This link joins a robot's shoulder to its elbow, with the two parallel axes 800 mm apart, and other lengths are to follow; 200 a year. At the shoulder it seats on a steel disc with six M12 threads (two rows 58 mm apart, at 0 and ±70 mm along the arm) and two 10 mm dowels at ±72 mm; at the elbow on a reducer's 110 mm output, whose face lies 4 mm deeper into the arm, with eight M10 on 68 mm and an 8 mm dowel 47 mm beyond the axis. Both axes have a grease plug at their centre that must stay in reach, and a cable conduit is clamped along the side away from the joints. Its two clamps sit 172 and 608 mm from the shoulder's axis, each on two M5, 46 mm apart. Between them one M5 at 504 mm holds a conduit branch and one at 563 mm the arm's earth lead, 31 and 36 mm off centre towards the robot's front. A cap closes each end with two M5 screws, 24 mm apart and 7 mm from the end. On the joint side the elbow's stop takes two M8 and two pressed 12 mm dowels, also off centre towards the front: the M8 lie 110 and 127 mm short of the elbow's axis and 66 and 34 mm off centre, the dowels 131 and 153 mm short and 66 and 61 mm off. The drives give up to 1,960 N m at the shoulder and 710 N m at the elbow, and about 51 kg beyond the elbow hangs 150 mm to one side of the arm. In a crash at the end of the shoulder's swing the disc runs into a buffer that crushes at 43.6 kN, 81 mm from the axis: up to 3,530 N m.

The side load twists the arm as well as bending it (51 × 9.81 × 0.15 = 75 N m), so I want closed cells. Several lengths from one section point to an extrusion: 6063-T6, sawn to 973 mm.

The section is 168 mm wide and 110 deep and narrows to 100 on the conduit's side. The joint wall is 12 mm, the outer one 7, the sides 5. Two 4 mm webs make an 88 mm middle cell for screws and steel backing plates. At 1,960 N m the plain section sees about 14 MPa, and in the crash about 25 MPa.

Both seats are machined in one set-up: 1 mm is faced off at the shoulder, and a 110 mm recess, 5 mm deep, centres the elbow's output. Friction carries the torque. Six M12 at 55 kN slip at about 2,980 N m, with a friction of 0.15. A crash goes past that: the two dowels then take the other 550 N m, 3.8 kN each, or 48 MPa on the 8 mm by which each bears in the wall (it stands 9 mm out of the disc, 1 mm of it chamfer).

The screws go in from inside, so 20 mm holes in the outer wall face each screw and grease plug. A radial slot takes the elbow's dowel, because the recess already centres that joint. At the shoulder the lower dowel enters a round 10.02 mm hole, and the upper one, 144 mm away, a slot along the arm, 10.02 mm wide and 11.02 mm long. In two round holes dowels to m6 would have only 0.005 to 0.014 mm of play, and 10 °C of warming alone shifts aluminium against steel by 0.016 mm. A crash loads the dowels across the arm, where the slot is as close as the hole, so both still share it.

CAD program (build123d, mm):

```python
"""Lower arm, upright along z. The shoulder's axis is the y axis, and its seat lies at y = 96; the elbow's axis is at z = 800."""

import math
from dataclasses import dataclass
from build123d import *

LOWER_ARM = 800
FIT = 0.04
DOWEL_FIT = 0.02  # a dowel's hole is reamed so much under where it is pressed, and so much over where it slips
SLOT_FLOAT = 1  # a dowel that clocks a joint about its recess or first dowel stands in a slot, with so much room along the line of centres
LEAD = 0.5  # lead-in chamfer
PITCH = {3: 0.5, 4: 0.7, 5: 0.8, 6: 1, 8: 1.25, 10: 1.5, 12: 1.75, 32: 1.5, 40: 1.5}
TAP_DRILL = {3: 2.5, 4: 3.3, 5: 4.2, 6: 5, 8: 6.8, 10: 8.5, 12: 10.2, 32: 30.5, 40: 38.5}
CLEAR = {3: 3.4, 4: 4.5, 5: 5.5, 6: 6.6, 8: 9, 10: 11, 12: 13.5}
UP = (Align.CENTER, Align.CENTER, Align.MIN)
CUT = Mode.SUBTRACT


def face_y(y, x=0, z=0, way=1):
    return Plane((x, y, z), x_dir=(1, 0, 0), z_dir=(0, way, 0))


def face_z(z, x=0, y=0, way=1):
    return Plane((x, y, z), x_dir=(1, 0, 0), z_dir=(0, 0, way))


def side(y):
    """The plane at y on which a sketch has the piece's own x and z."""
    return Plane.XZ.offset(-y)


def polar(r, angle, centre=(0, 0)):
    return centre[0] + r * math.cos(math.radians(angle)), centre[1] + r * math.sin(math.radians(angle))


def circle_of(pcd, count, start=0):
    return [polar(pcd / 2, start + 360 * k / count) for k in range(count)]


def corners_of(width, height, centre=(0, 0)):
    return [(centre[0] + i * width / 2, centre[1] + j * height / 2) for i, j in ((1, 1), (-1, 1), (-1, -1), (1, -1))]


@dataclass
class Holes:
    """Like holes at points of a face. With thread (its depth) d is the thread's size, and fine its pitch if not coarse; sink is a counterbore (d, depth)."""
    on: Plane
    points: list
    d: float
    depth: float
    thread: float = 0
    sink: tuple = (0, 0)
    ream: bool = False
    fine: float = 0

    @property
    def pitch(self):
        return self.fine or PITCH[self.d]

    @property
    def tap_drill(self):
        return self.d - self.fine if self.fine else TAP_DRILL[self.d]

    def places(self, below=0):
        return [Location(self.on) * Pos(u, v, -below) for u, v in self.points]

    def seats(self, above=0):
        """Where the screw heads bear."""
        return self.places(self.sink[1] - above)

    def from_behind(self):
        """The same through holes, entered from the other side."""
        far = self.on.offset(-self.depth)
        return Holes(Plane(far.origin, x_dir=far.x_dir, z_dir=-far.z_dir), [(u, -v) for u, v in self.points], self.d, self.depth)

    def threads(self):
        return [{"male": False, "d": self.d, "pitch": self.pitch, "from": list(a.position), "to": list(b.position)}
                for a, b in zip(self.seats(), self.places(self.thread))]


def tapped(on, points, size, thread, through=False, sink=(0, 0)):
    return Holes(on, points, size, thread if through else thread + 2 * PITCH[size], thread, sink)


def grease_port(on, depth, sink=(0, 0)):
    """M10 x 1 for a DIN 906 plug; the tap drill runs on to the grease."""
    return Holes(on, CENTRE, 10, depth, min(depth, 12), sink, fine=1)


def drill(*sets):
    for holes in sets:
        steps = [(holes.d, holes.thread), (holes.tap_drill, holes.depth)] if holes.thread else [(holes.d, holes.depth)]
        for d, depth in [holes.sink, *steps]:
            if d:
                with Locations(*holes.places(depth)):
                    Cylinder(d / 2, depth, align=UP, mode=CUT)


def chamfered(profile):
    """The (diameter, z) corners of a turned profile; a third number breaks that corner."""
    out = []
    for k, (d, z, *edge) in enumerate(profile):
        for other in (profile[k - 1], profile[(k + 1) % len(profile)]) if edge else ():
            run = math.hypot((other[0] - d) / 2, other[1] - z)
            out.append((d + (other[0] - d) * edge[0] / run, z + (other[1] - z) * edge[0] / run))
        if not edge:
            out.append((d, z))
    return out


def outline(points, radius=0):
    """A polygon with rounded corners; a point's third number is its own radius."""
    area = sum(a[0] * b[1] - a[1] * b[0] for a, b in zip(points, [*points[1:], points[0]]))
    with BuildSketch() as sketch:
        Polygon(*[p[:2] for p in points][::1 if area > 0 else -1], align=None)
        for u, v, *own in points:
            if r := own[0] if own else radius:
                fillet(sketch.vertices().sort_by_distance((u, v, 0))[0], r)
    return sketch.sketch


def rounded(width, height, radius, centre=(0, 0)):
    return outline(corners_of(width, height, centre), radius)


def turn(profile, on=Plane.XY, mode=Mode.ADD):
    half = Plane(on.origin, x_dir=on.x_dir, z_dir=-on.y_dir) * outline([(d / 2, z) for d, z in chamfered(profile)])
    revolve(half, Axis(on.origin, on.z_dir), mode=mode)


def bore(on, steps):
    """A stepped bore (diameter, depth) into a face, with a lead-in at each step."""
    profile, top = [(0, 0)], 0
    for d, depth in steps:
        profile += [(d + 2 * LEAD, -top), (d, -top - LEAD), (d, -depth)]
        top = depth
    turn([*profile, (0, -top)], on, CUT)


def dowel_slot(d, fit=FIT):
    """The slot for a dowel; it runs along x."""
    with BuildSketch() as sketch:
        SlotCenterToCenter(SLOT_FLOAT, d + fit)
    return sketch.sketch


def slab_z(sketch, start, end, mode=Mode.ADD):
    extrude(Plane.XY.offset(start) * sketch, end - start, dir=(0, 0, 1), mode=mode)


def block(xs, ys, zs, mode=Mode.ADD):
    with Locations((xs[0], ys[0], zs[0])):
        Box(xs[1] - xs[0], ys[1] - ys[0], zs[1] - zs[0], align=Align.MIN, mode=mode)


CENTRE = [(0, 0)]


@dataclass(frozen=True)
class Cycloid:
    """A solid cycloidal reducer: the case flange's seat at z = 0, the output toward +z."""
    spigot: float
    spigot_length: float
    flange: float
    nose: float
    output: float
    face: float
    seal: tuple
    case_pcd: float
    case_screw: float
    output_pcd: float
    output_count: int
    thickness: float = 16

    @property
    def o_ring(self):
        return self.spigot - 5, 3

    @property
    def case_holes(self):
        return Holes(face_z(self.thickness), circle_of(self.case_pcd, 16, 11.25), CLEAR[self.case_screw], self.thickness)

    @property
    def output_holes(self):
        return tapped(face_z(self.face), circle_of(self.output_pcd, self.output_count, 180 / self.output_count), 10, 17)

    @property
    def grease_outlet(self):
        """Grease comes in on the motor's side, and leaves here when it has passed through the gear."""
        return grease_port(face_z(self.face), 9)


REDUCER_3 = Cycloid(136, 28, 159, 24, 110, 32, (110, 125, 7), 147, 6, 68, 8)  # size 42
OUTPUT_DOWEL = Holes(face_z(REDUCER_3.face), [(0, -47)], 8 - DOWEL_FIT, 10, ream=True)
ARM_HALF = 84
DISC_Y = (76, 96)
DISC_R = 135
ARM_SEAT, ARM_SEAT_END = DISC_Y[1], DISC_R + 2  # the extrusion is faced here, in one set-up with the elbow's recess
ARM_Y, ARM_KNEE, ARM_BACK, ARM_EDGE, ARM_Z = (ARM_SEAT - 1, 205), 137, 50, 6, (-100, 873)
ARM_FACE_WALL, ARM_WALL, ARM_SIDE_WALL, ARM_CELL, ARM_WEB = 12, 7, 5, 44, 4
ARM_GROOVES, GROOVE_SIZE = (0.1, 0.5), (9, 2)
CAP_PLUG = 14
CASE_3 = face_y(68)
ARM_RECESS = [(REDUCER_3.output, CASE_3.origin.Y + REDUCER_3.face - ARM_Y[0])]
ARM_BOLTS, ARM_DOWELS = [(u, v) for u in (-29, 29) for v in (-70, 0, 70)], [(0, -72), (0, 72)]
ELBOW_STOP = face_y(ARM_Y[0], 0, LOWER_ARM, -1)
ELBOW_STOP_HEIGHT = 27
ELBOW_STOP_HOLES = {
    "fixing": Holes(face_z(ELBOW_STOP_HEIGHT), [(-66, -110), (-34, -127)], CLEAR[8], ELBOW_STOP_HEIGHT, sink=(14, 9)),
    "dowel": Holes(face_z(ELBOW_STOP_HEIGHT), [(-66, -131), (-61, -153)], 12 + DOWEL_FIT, ELBOW_STOP_HEIGHT, ream=True),
}
CLAMP_Z = (172, 608)
CLAMP_BOLTS = [(-23, 0), (23, 0)]
BRANCH_Z = CLAMP_Z[1] - 90
BRANCH_FOOT = (39, 5)
BRANCH_AT, ARM_EARTH = face_y(ARM_Y[1], 0, BRANCH_Z), face_y(ARM_Y[1], -36, BRANCH_Z + 45)
BRANCH_HOLE = Holes(face_z(BRANCH_FOOT[1]), [(-31, 14)], CLEAR[5], BRANCH_FOOT[1])
CAP_BOLTS = [(u, -z) for z in (ARM_Z[0] + CAP_PLUG / 2, ARM_Z[1] - CAP_PLUG / 2) for u in (-12, 12)]
ARM_INSIDE = ARM_Y[0] + ARM_FACE_WALL
ARM_OUTLETS = [(0, 0), (0, -LOWER_ARM)]  # a drain tube reaches each reducer's grease outlet
ARM_SLOT = Plane((0, ARM_Y[0] + ARM_RECESS[0][1], LOWER_ARM - OUTPUT_DOWEL.points[0][1]), x_dir=(0, 0, 1), z_dir=(0, -1, 0))
ARM_SLOT_DEPTH = ARM_INSIDE - ARM_SLOT.origin.Y
SHOULDER_SLOT = Plane((0, ARM_Y[0], ARM_DOWELS[1][1]), x_dir=(0, 0, 1), z_dir=(0, -1, 0))  # for the upper of the shoulder's dowels
ARM_HOLES = {
    "disc": Holes(face_y(ARM_INSIDE), ARM_BOLTS, CLEAR[12], ARM_FACE_WALL),
    "output": Holes(face_y(ARM_INSIDE, 0, LOWER_ARM), REDUCER_3.output_holes.points, CLEAR[10], ARM_FACE_WALL),
    "grease outlet": Holes(face_y(ARM_INSIDE), ARM_OUTLETS, CLEAR[12], ARM_FACE_WALL),
    "dowel": Holes(side(ARM_Y[0]), ARM_DOWELS[:1], 10 + DOWEL_FIT, ARM_FACE_WALL, ream=True),
    "stop": tapped(ELBOW_STOP, ELBOW_STOP_HOLES["fixing"].points, 8, ARM_FACE_WALL, True),
    "stop dowel": Holes(ELBOW_STOP, ELBOW_STOP_HOLES["dowel"].points, 12 - DOWEL_FIT, ARM_FACE_WALL, ream=True),
    "access": Holes(face_y(ARM_Y[1]), [*ARM_BOLTS, *ARM_OUTLETS, *[(u, v - LOWER_ARM) for u, v in REDUCER_3.output_holes.points]], 20, ARM_WALL + 2),
    "earth": tapped(ARM_EARTH, CENTRE, 5, ARM_WALL, True),
    "branch": tapped(BRANCH_AT, BRANCH_HOLE.points, 5, ARM_WALL, True),
    "clamp": tapped(face_y(ARM_Y[1]), [(u, -z) for z in CLAMP_Z for u, _ in CLAMP_BOLTS], 5, ARM_WALL, True),
    "cap": Holes(face_y(ARM_Y[1]), CAP_BOLTS, CLEAR[5], ARM_WALL),
}


def arm_outline():
    """The extrusion's outside, with two grooves along each sloping flank."""
    knee, back = Vector(ARM_HALF, ARM_KNEE), Vector(ARM_BACK, ARM_Y[1])
    along = (back - knee).normalized()
    inward, (width, depth) = Vector(-along.Y, along.X), GROOVE_SIZE
    half = [Vector(ARM_HALF - ARM_EDGE, ARM_Y[0]), Vector(ARM_HALF, ARM_Y[0] + ARM_EDGE), knee]
    for part in ARM_GROOVES:
        start = knee + (back - knee) * part - along * width / 2
        half += [start, start + (along + inward) * depth, start + along * (width - depth) + inward * depth, start + along * width]
    half = [(round(p.X, 2), round(p.Y, 2)) for p in [*half, back]]
    return half + [(-x, y) for x, y in reversed(half)]


def arm_cells():
    middle = rounded(2 * ARM_CELL, ARM_Y[1] - ARM_WALL - ARM_INSIDE, 4, (0, (ARM_Y[1] - ARM_WALL + ARM_INSIDE) / 2))
    inner, outer = ARM_CELL + ARM_WEB, ARM_HALF - ARM_SIDE_WALL
    return [middle, *[outline([(way * inner, ARM_INSIDE), (way * outer, ARM_INSIDE), (way * outer, ARM_KNEE - 3), (way * inner, ARM_Y[1] - 10)], 3) for way in (1, -1)]]


with BuildPart() as arm:
    slab_z(outline(arm_outline()), *ARM_Z)
    for cell in arm_cells():
        slab_z(cell, *ARM_Z, CUT)
    block((-ARM_HALF, ARM_HALF), (ARM_Y[0], ARM_SEAT), (ARM_Z[0], ARM_SEAT_END), CUT)
    bore(face_y(ARM_Y[0], 0, LOWER_ARM, -1), ARM_RECESS)
    extrude(ARM_SLOT * dowel_slot(8), -ARM_SLOT_DEPTH, mode=CUT)
    extrude(SHOULDER_SLOT * dowel_slot(10, DOWEL_FIT), -ARM_FACE_WALL, mode=CUT)
    drill(*ARM_HOLES.values())

result = arm.part
```
